- Half of a robot figure's right forearm; with its rear half it turns on the elbow and holds the fist.
- Datum: elbow centre; x outward, y forward, z up. The elbow axis leans 7° outward as it goes down.
- Upper arm: 12.8 mm collar ending just above the datum, 9.5 mm journal 3 long, then a head 12 wide reaching 5.7 below. An O-ring 9.5 x 1 sits under the collar and must be squeezed for friction.
- Rear half, at y = 0: socket 4.6 wide, 1.2 deep at (2.1, −10.1); 2.1 mm hole at (−3.6, −15.5).
- Screw: 2 x 8 mm tapping screw from behind, its head 2.8 mm behind y = 0.
- Fist: 9 mm square neck at x 1.6, with an 11 mm square head at z −21.1 to −19.6. Its thumb, 10.4 x 4.2, lies at (−4.6, −26), turned 25°, out to y 9.
- Outer trim: tab 1.6 x 5 at z −15, reaching in to x 8.6.
- Load: 30 N sideways at z −34.9. Yearly need 60,000, indoors.

At the elbow the pull is 30 x 34.9 = 1.05 N·m. Across the 12 mm head that pries with about 87 N, so the top of the forearm is a solid seat 2.9 mm thick, not a thin shell edge. Its mouth is 0.8 mm deeper than the journal over 1.15 mm of length. That leaves 2.9 - 1.15 = 1.75 mm of ABS over the head's rim. If 6 mm of the rim carries the 87 N, the shear is 87 / (6 x 1.75) = about 8 MPa, which ABS bears. One screw near the elbow closes the halves and squeezes the O-ring there.

Injection-moulded ABS gives the shell and its surface detail in one piece. The raised armour stands 0.7 mm above the sleeve. The inside follows at 2.2 mm below the armour, which leaves 1.5 mm at the sleeve.

A cross rib under the fist's head holds it with about 0.1 mm of play, and the square opening stops it from turning. The notch for the thumb opens forward, along the draw. A spigot round the screw and a 2 mm pin 7.9 mm away line up the halves. A solid boss 4 mm across under the pin would be 2.7 times as thick as the 1.5 mm sleeve and leave a sink mark on the front; a solid 2 mm stem, 1.3 times as thick, still would. So boss and pin are one cross of two ribs, 4 mm wide up to the seam and rounded to 2 mm across beyond it, where it fits the rear half's hole. The ribs grow with their draft from 0.7 mm at the pin's tip to 0.9 mm at the sleeve, 60% of its wall, so that they don't sink. The trim's tab enters a slot split by the seam, so no slide is needed.

The model, in FreeCAD:

```python
"""Right forearm front."""

import math
import FreeCAD as App
import Part
from FreeCAD import Vector

THIN = 1.5  # limbs and inner parts
RIB = 1.2  # at a rib's free edge
SKIN_DRAFT = 1.5
DRAFT = 0.6  # ribs, bosses and cores
SPIGOT = 1.2  # a screw boss enters the other half by this
BOSS_D, PILOT_D, CLEAR_D = 4.4, 1.6, 2.2  # for 2 mm tapping screws
PIN_D, PIN_L = 2, 2  # locating pins
LEAD_IN = 0.5  # at the mouth of a seat or slot
PLAY = 0.1  # between mouldings that stand still
SECTIONS = 16  # of a sculpted shell, from its seam to its crown
ARM_SPLAY = 7  # the elbow's axis from plumb
GLAND = 0.8
GLAND_L = 1.15
ELBOW_D = 9.5
ELBOW_HEAD_D = 12
ELBOW_HEAD_T = 2.6
ELBOW_SEAT = 2.9
FOREARM = [(10.4, 1.28, 1.5), (11.3, -9.5, 30), (10.9, -23.8, 6), (8.7, -29.2, 1.2), (2, -27.3, 9), (-7.2, -30.2, 1.8), (-9.4, -4.2, 3), (-7.6, -0.93, 1.5)]
FOREARM_DEEP = 10.5
ARMOUR = 0.7  # cuff, outer plate and ribs stand out by this
SLEEVE_EDGE = [(-8.9, -5), (-2.5, -5.3), (0, -6.4), (2, -8.8), (2.9, -13), (3.3, -26.4)]  # the armour lies above and outside it
SLEEVE_RIBS, SLEEVE_RIB_W, SLEEVE_RIB_ARC = (-14.6, -20), 3.2, 74  # heights, width, and degrees from the inner seam
FORE_SCREW = (2.1, -10.1)
FORE_PIN = (-3.6, -15.5)
PIN_RIB = 0.7  # the pin's ribs at its tip; their draft brings them to 0.9 at the sleeve, 60% of its wall, against sink marks
THUMB_AT, THUMB_L, THUMB_W, THUMB_ANGLE, THUMB_Y = (-4.6, -26), 10.4, 4.2, 25, (-1, 9)
WRIST_X, WRIST_W, WRIST_TOP = 1.6, 9, -19.6
TRIM_TAB, TRIM_TAB_Z = (1.6, 5), -15


def slope(degrees):
    return math.tan(math.radians(degrees))


def polygon(points):
    """A closed wire through points."""
    return Part.makePolygon(points + points[:1])


def contour(corners):
    """A closed wire in XY through rounded corners (x, y, radius)."""
    rounds = []
    for k, (x, y, radius) in enumerate(corners):
        at = Vector(x, y, 0)
        before, after = corners[k - 1], corners[(k + 1) % len(corners)]
        back = (Vector(before[0], before[1], 0) - at).normalize()
        on = (Vector(after[0], after[1], 0) - at).normalize()
        half = back.getAngle(on) / 2
        reach = radius / math.tan(half)
        middle = at + (back + on).normalize() * (radius / math.sin(half) - radius)
        rounds.append((at + back * reach, middle, at + on * reach))
    edges = []
    for (_, _, start), (end, middle, after) in zip(rounds, rounds[1:] + rounds[:1]):
        edges.append(Part.LineSegment(start, end).toShape())
        edges.append(Part.Arc(end, middle, after).toShape())
    return Part.Face(Part.Wire(edges)).OuterWire


def prism(wire, y0, y1):
    """An outline drawn as (x, z), run from y0 to y1."""
    face = Part.Face(wire).rotated(Vector(0, 0, 0), Vector(1, 0, 0), 90)
    return face.translated(Vector(0, y0, 0)).extrude(Vector(0, y1 - y0, 0))


def pillow(corners, depth, full, pole, inset=0, sag=(0, 0), slant=(0, 0), count=64):
    """Half a body: its outline in XZ shrinks toward the pole as it rises to y = depth. full: how square it is along x and z (2 is an ellipse).
    sag and slant: the bow and the rise, from middle to side, of its lower and upper edge, which all sections keep."""
    wire = contour(corners)
    if inset:
        wire = wire.makeOffset2D(-inset - 1).makeOffset2D(1)
    points, box = wire.discretize(Number=count + 1)[:count], wire.optimalBoundingBox()
    depth -= inset
    reach = (min(box.XMax - pole[0], pole[0] - box.XMin), min(box.YMax - pole[1], pole[1] - box.YMin))

    def shrink(t):
        return [(1 - (0.995 * t) ** n) ** (1 / n) * (1 - t * depth * slope(SKIN_DRAFT) / max(r, 6)) for n, r in zip(full, reach)]

    heights = [math.sin(k * math.pi / 1200) ** 0.8 for k in range(601)]
    profile = [(t * depth, shrink(t)[0] * box.XLength / 2, shrink(t)[1] * box.YLength / 2) for t in heights]
    run = [0]
    for a, b in zip(profile, profile[1:]):
        run.append(run[-1] + math.dist(a, b))
    sections = []
    for k in range(SECTIONS):
        t = [h for h, r in zip(heights, run) if r <= run[-1] * k / (SECTIONS - 1) + 1e-6][-1]
        fx, fz = shrink(t)
        ring = []
        for p in points:
            u, v = (p.x - pole[0]) / reach[0], (p.y - box.YMin) / box.YLength
            bow, rise = (sag[0] + (sag[1] - sag[0]) * v) * u * u, (slant[0] + (slant[1] - slant[0]) * v) * u
            ring.append(Vector(pole[0] + (p.x - pole[0]) * fx, t * depth, pole[1] + (p.y - bow - rise - pole[1]) * fz + bow * fx * fx + rise * fx))
        curve = Part.BSplineCurve()
        curve.interpolate(Points=ring, PeriodicFlag=True, Parameters=[float(i) for i in range(count + 1)])
        sections.append(Part.Wire([curve.toShape()]))
    return Part.makeLoft(sections, True, False, False, 8)


def taper(d, start, end, draft=DRAFT):
    """A round boss or core pin, d across at start, that widens toward end by its draft."""
    way = Vector(*end) - Vector(*start)
    return Part.makeCone(d / 2, d / 2 + way.Length * slope(draft), way.Length, Vector(*start), way)


def blade(u, v, start, end, draft=DRAFT):
    """A rib or core blade along one main axis, u by v at start (in the order x, y, z), that widens toward end by its draft."""
    start, end = Vector(*start), Vector(*end)
    way = end - start
    x_dir = Vector(0, 1, 0) if abs(way.x) > 1e-6 else Vector(1, 0, 0)
    y_dir = way.cross(x_dir).normalize()
    sections = []
    for at, more in ((start, 0), (end, way.Length * slope(draft))):
        sections.append(polygon([at + x_dir * (sx * (u / 2 + more)) + y_dir * (sy * (v / 2 + more))
                                 for sx, sy in ((1, 1), (-1, 1), (-1, -1), (1, -1))]))
    return Part.makeLoft(sections, True, True)


def turned(profile, at=(0, 0, 0), way=(0, 0, 1)):
    """A body of revolution from (radius, height) points, about an axis from at along way."""
    body = Part.Face(polygon([Vector(r, 0, h) for r, h in profile])).revolve(Vector(0, 0, 0), Vector(0, 0, 1), 360)
    place = App.Placement(Vector(*at), App.Rotation(Vector(0, 0, 1), Vector(*way)))
    return body.transformed(place.toMatrix())


def screw_boss(x, z, depth):
    """The boss that stands round a screw."""
    return taper(BOSS_D, (x, 0, z), (x, depth, z))


def screw_spigot(x, z):
    return turned([(0, SPIGOT), (BOSS_D / 2 - 0.3, SPIGOT), (BOSS_D / 2, SPIGOT - 0.3), (BOSS_D / 2, 0), (0, 0)], (x, 0, z), (0, -1, 0))


def screw_bore(x, z, depth):
    """The pilot hole, to that depth."""
    r, start = PILOT_D / 2 + 0.04, 0.4 - SPIGOT
    return turned([(0, -SPIGOT), (CLEAR_D / 2, -SPIGOT), (r, start), (r - (depth - start) * slope(DRAFT), depth), (0, depth)], (x, 0, z), (0, 1, 0))


def pin(at, way, d=PIN_D, length=PIN_L):
    """A locating pin with its lead-in."""
    return turned([(0, 0), (d / 2, 0), (d / 2, length - 0.3), (d / 2 - 0.3, length), (0, length)], at, way)


def skin_at(body, start, way):
    """Where a line from start meets a body, and the normal there."""
    line = Part.makeLine(start, start + way * (60 / way.Length))
    hits = [(vertex.Point, face) for face in body.Faces for vertex in face.section(line).Vertexes]
    point, face = min(hits, key=lambda hit: (hit[0] - start).Length)
    u, v = face.Surface.parameter(point)
    return point, face.normalAt(u, v)


def along_skin(spots, sections):
    """A bar or groove that follows (point, normal) spots on a half shell, with a section of (across, out) at each, which leans toward the draw."""
    wires = []
    for k, ((at, normal), section) in enumerate(zip(spots, sections)):
        ways = [(b[0] - a[0]).normalize() for a, b in zip(spots[max(k - 1, 0):k + 1], spots[max(k, 1):k + 2])]
        way = sum(ways, Vector(0, 0, 0)).normalize()
        across = normal.cross(way).normalize() * (1 / way.dot(ways[0]))
        out = (normal + Vector(0, abs(normal.y), 0)) * (1 / (1 + normal.y ** 2))
        wires.append(polygon([at + across * u + out * h for u, h in section]))
    return Part.makeLoft(wires, True, True)


def groove(body, line, width, deep):
    """A V groove along a line of (x, z) points on a half body."""
    spots = [skin_at(body, Vector(x, 40, z), Vector(0, -1, 0)) for x, z in line]
    k = 0
    while k < len(spots) - 1:
        (a, m), (b, n) = spots[k:k + 2]
        middle = skin_at(body, (a + b) * 0.5 + (m + n) * 3, (m + n) * -1) if (b - a).Length > 1.4 else None
        if middle and (middle[0] - (a + b) * 0.5).Length > deep / 5:
            spots[k + 1:k + 1] = [middle]
        else:
            k += 1
    first, last = [(a + (a - b).normalize() * 0.9 + m * (deep + 0.1), m) for (a, m), (b, _) in (spots[:2], spots[:-3:-1])]  # it runs out at both ends
    return along_skin([first, *spots, last], [[(0, -deep), (width, deep), (-width, deep)]] * (len(spots) + 2))


FOREARM_TOP = App.Placement(Vector(0, 0, 0), App.Rotation(Vector(0, 1, 0), -ARM_SPLAY)).toMatrix()


def journal_seat(d, length):
    """A split seat that reaches down from z = 0, with room for an O-ring at its mouth. It is eased at the seam, where it would nip the ring."""
    seat = turned([(0, 2), (d / 2 + GLAND, 2), (d / 2 + GLAND, -GLAND_L), (d / 2 + PLAY, -GLAND_L), (d / 2 + PLAY, -length), (0, -length)])
    for r, end in ((d / 2 + GLAND, -GLAND_L), (d / 2 + PLAY, -length)):
        eased = [(r - 0.9, 2.4), (r + 0.3, 0), (r - 0.9, -2.4), (0.9 - r, -2.4), (-r - 0.3, 0), (0.9 - r, 2.4)]
        seat = seat.fuse(Part.Face(polygon([Vector(x, y, 2) for x, y in eased])).extrude(Vector(0, 0, end - 2)))
    return seat.removeSplitter()


def forearm_body(inset=0):
    return pillow(FOREARM, FOREARM_DEEP, (2.8, 8), (1.4, -13), inset, (-4, 0), (0.4, 1.3), 72)


def thumb(more):
    """Room for the thumb, larger than it by more."""
    x, y, r = THUMB_L / 2 + more, THUMB_W / 2 + more, 1 + more
    outline = contour([(x, y, r), (-x, y, r), (-x, -y, r), (x, -y, r)])
    outline = outline.rotated(Vector(0, 0, 0), Vector(0, 0, 1), THUMB_ANGLE).translated(Vector(THUMB_AT[0], THUMB_AT[1], 0))
    return prism(outline, THUMB_Y[0] - more, THUMB_Y[1] + 19 * more)


def wrist(more=0):
    """The square neck of the fist, with draft both ways from the seam."""
    half, deep = WRIST_W / 2 + more, WRIST_W / 2 + more
    lean = deep * slope(1)
    corners = [(half, 0), (half - lean, deep), (lean - half, deep), (-half, 0), (lean - half, -deep), (half - lean, -deep)]
    return Part.Face(polygon([Vector(WRIST_X + x, y, -31) for x, y in corners])).extrude(Vector(0, 0, 31 + WRIST_TOP + more))


def sleeve_rib(body, z):
    """One of the two bars that run from the inner seam round the sleeve."""
    angles = [math.radians(a) for a in (0.5, *(SLEEVE_RIB_ARC * k / 7 for k in range(1, 7)), SLEEVE_RIB_ARC - 4, SLEEVE_RIB_ARC)]
    ways = [Vector(math.cos(a), -math.sin(a), 0) for a in angles]
    spots = [skin_at(body, Vector(FORE_SCREW[0] - 0.7, 0, z - a / 2) - way * 20, way) for a, way in zip(angles, ways)]
    spots[0] = (spots[0][0] - Vector(0, 0.6, 0), spots[0][1])
    widths = [SLEEVE_RIB_W / 2] * 7 + [SLEEVE_RIB_W / 2.4, SLEEVE_RIB_W / 5]
    return along_skin(spots, [[(w + 0.35, -0.5), (w - 0.45, ARMOUR), (0.45 - w, ARMOUR), (-w - 0.35, -0.5)] for w in widths])


def pin_ribs(far):
    """The cross of two ribs that carries the locating pin and, beyond the seam, forms it."""
    x, z = FORE_PIN
    return [blade(u, v, (x, -PIN_L, z), (x, far, z)) for u, v in ((PIN_D + 2, PIN_RIB), (PIN_RIB, PIN_D + 2))]


def forearm_openings():
    """Elbow seat, wrist, thumb notch and the slot for the trim's tab."""
    notch = thumb(2 * PLAY)
    return [journal_seat(ELBOW_D, ELBOW_SEAT + 0.5).transformed(FOREARM_TOP), wrist(PLAY),
            notch.fuse(notch.translated(Vector(0.6, 0, -2.8))).removeSplitter(),
            blade(*[size + 2 * PLAY for size in TRIM_TAB], (8, 0, TRIM_TAB_Z), (14, 0, TRIM_TAB_Z), 0)]


def make_forearm():
    far = 13
    body, inner = forearm_body(), forearm_body(ARMOUR)

    edge = [(-14, SLEEVE_EDGE[0][1]), *SLEEVE_EDGE[1:], (SLEEVE_EDGE[-1][0], -34), (-14, -34)]
    sleeve = prism(polygon([Vector(x, z, 0) for x, z in edge]), -far, far).cut(inner)

    z = WRIST_TOP - THIN - PLAY - RIB / 2
    room = forearm_body(ARMOUR + THIN).cut([
        screw_boss(*FORE_SCREW, far),
        blade(30, RIB, (0, 0, z), (0, far, z)),  # rib under the fist's head
        blade(30, 2 * (ELBOW_SEAT + PLAY), (0, 0, 0), (0, far, 0)).transformed(FOREARM_TOP),  # the elbow's seat
        *pin_ribs(far)])

    arm = body.cut(groove(body, SLEEVE_EDGE, 2.4, ARMOUR + 0.25))  # bevel of the armour
    arm = arm.cut(sleeve)
    front = Part.makeBox(400, 200, 400, Vector(-200, 0, -200))
    arm = arm.fuse([sleeve_rib(inner, z).common(front) for z in SLEEVE_RIBS])
    arm = arm.cut(room)
    arm = arm.cut(forearm_openings())
    r, end = ELBOW_HEAD_D / 2 + 0.3, -ELBOW_SEAT - ELBOW_HEAD_T - LEAD_IN
    arm = arm.cut(turned([(0, -ELBOW_SEAT), (r, -ELBOW_SEAT), (r, end), (0, end)]).transformed(FOREARM_TOP))
    locating_pin = pin((FORE_PIN[0], 0, FORE_PIN[1]), (0, -1, 0))
    one, other = [locating_pin.common(rib) for rib in pin_ribs(far)]
    arm = arm.fuse([screw_spigot(*FORE_SCREW), one.fuse(other).removeSplitter()])
    return arm.cut(screw_bore(*FORE_SCREW, 8))


result = make_forearm()
Part.show(result)
```
